We need the part that carries a wire feeder behind a robot's elbow. Positions are in mm from the middle of the elbow's axis: behind it, above it, and to the left (right is negative).

The elbow's rear face is upright, 84 behind. It has three M8 threads at heights −38, −12 and 14, all 14 to the right. The feeder's flat floor is 108 above the axis, with M6 threads 110 and 220 behind, each at 14 to the right and 18 to the left.

The feeder weighs 6 kg. Its mass centre is 133 behind, 189 up and 35 to the right. The elbow swings, tilts and stops hard, so allow for 3 g in any direction. The feeder should come off without disturbing the elbow. Indoors, with dust and spatter. Annual quantity 2,000.

Two faces at right angles have to be joined, one upright and one level. A single S235 sheet does it: an upright plate with two flanges folded to the same side, one against the elbow and one under the feeder. It is cut by laser, bent twice, tumbled and powder coated.

Sideways load sets the sheet's thickness, as it bends the plate across it. The plate is narrowest on a slant, from the notch's lower corner down to the curved edge, where it is 50 mm wide. At 3 g the feeder pulls with 177 N, 140 mm from that line, which is 25 N m. With 6 mm sheet the section modulus is 50 × 6² / 6 = 300 mm³ and the bending stress 83 MPa. The pull also acts 99 mm to one side of the section's middle, and so twists it with 17.5 N m, which adds some 30 MPa of shear. Together that is about 100 MPa, well under the steel's 235.

Both bends have an inner radius of 6 mm, one thickness. A notch between the flanges lets each fold freely, and its corners have an 8 mm radius because the load passes there. The holes are 9 mm for the M8 screws and 6.6 for the M6, so the feeder comes off by its own four.

The model, in CadQuery:

```python
"""Feeder bracket. x points ahead and y up, both from the elbow's axis; z points to the right, from the plate's left face, which lies 40 to the right of the axis's middle."""

import math
import cadquery as cq


class Flange:
    """A leg folded down by 90 degrees from the edge a to b; holes are (along the edge, down the leg, diameter)."""

    def __init__(self, a, b, leg, holes):
        self.a, self.b, self.leg, self.holes = a, b, leg, holes


CLEAR = {3: 3.4, 4: 4.5, 5: 5.5, 6: 6.6, 8: 9, 10: 11, 12: 13.5}
ELBOW_REAR = -84
ELBOW_BRACKET_TAPS = [(-14, z) for z in (-38, -12, 14)]
FEEDER_Z = (108, 270)
FEEDER_SHEET, FEEDER_PLATE = 6, -40
FEEDER_NOTCH_R = 8  # in the corners of the notch between the two flanges
FEEDER_FOLDS = (ELBOW_REAR - 2 * FEEDER_SHEET, FEEDER_Z[0] - 2 * FEEDER_SHEET)
FEEDER_BRACKET = [(-248, 56), (-168, 30), (-108, -56), (FEEDER_FOLDS[0], -56), (FEEDER_FOLDS[0], 32), (-102, 34), (-102, 54), (-78, 60), (-72, FEEDER_FOLDS[1]), (-254, FEEDER_FOLDS[1])]
FEEDER_TAPS = [(x, y) for x in (-220, -110) for y in (-14, 18)]
FEEDER_FLANGES = [
    Flange(*FEEDER_BRACKET[3:5], 36, [(z - FEEDER_BRACKET[3][1], y - FEEDER_PLATE - FEEDER_SHEET, CLEAR[8]) for y, z in ELBOW_BRACKET_TAPS]),
    Flange(*FEEDER_BRACKET[8:10], 66, [(FEEDER_BRACKET[8][0] - x, y - FEEDER_PLATE - FEEDER_SHEET, CLEAR[6]) for x, y in FEEDER_TAPS])]


def fold(plate, flange, sheet):
    """Adds a flange to a plate that lies on z = 0; the inner radius is one thickness."""
    a, b = cq.Vector(*flange.a), cq.Vector(*flange.b)
    along = (b - a).normalized()
    out = cq.Vector(along.y, -along.x)
    mid = sheet * math.sqrt(0.5)
    bent = (
        cq.Workplane(cq.Plane(b, out, -along))
        .moveTo(0, sheet)
        .threePointArc((2 * mid, 2 * mid - sheet), (2 * sheet, -sheet))
        .lineTo(2 * sheet, -sheet - flange.leg)
        .lineTo(sheet, -sheet - flange.leg)
        .lineTo(sheet, -sheet)
        .threePointArc((mid, mid - sheet), (0, 0))
        .close()
        .extrude((b - a).Length)
    )
    body = plate.union(bent)
    for run, down, d in flange.holes:
        body = body.cut(cq.Workplane(cq.Plane(a, along, out)).moveTo(run, -sheet - down).circle(d / 2).extrude(3 * sheet))
    return body


def feeder_bracket_blank():
    (x0, y0), (x1, y1) = FEEDER_BRACKET[5:7]
    return (
        cq.Workplane("XY")
        .moveTo(*FEEDER_BRACKET[0])
        .threePointArc(*FEEDER_BRACKET[1:3])
        .polyline(FEEDER_BRACKET[3:], includeCurrent=True)
        .close()
        .extrude(FEEDER_SHEET)
        .edges("|Z")
        .edges(cq.selectors.BoxSelector((x0 - 1, y0 - 1, 0), (x1 + 1, y1 + 1, FEEDER_SHEET)))
        .fillet(FEEDER_NOTCH_R)
    )


bracket = feeder_bracket_blank()
for flange in FEEDER_FLANGES:
    bracket = fold(bracket, flange, FEEDER_SHEET)

result = bracket
```
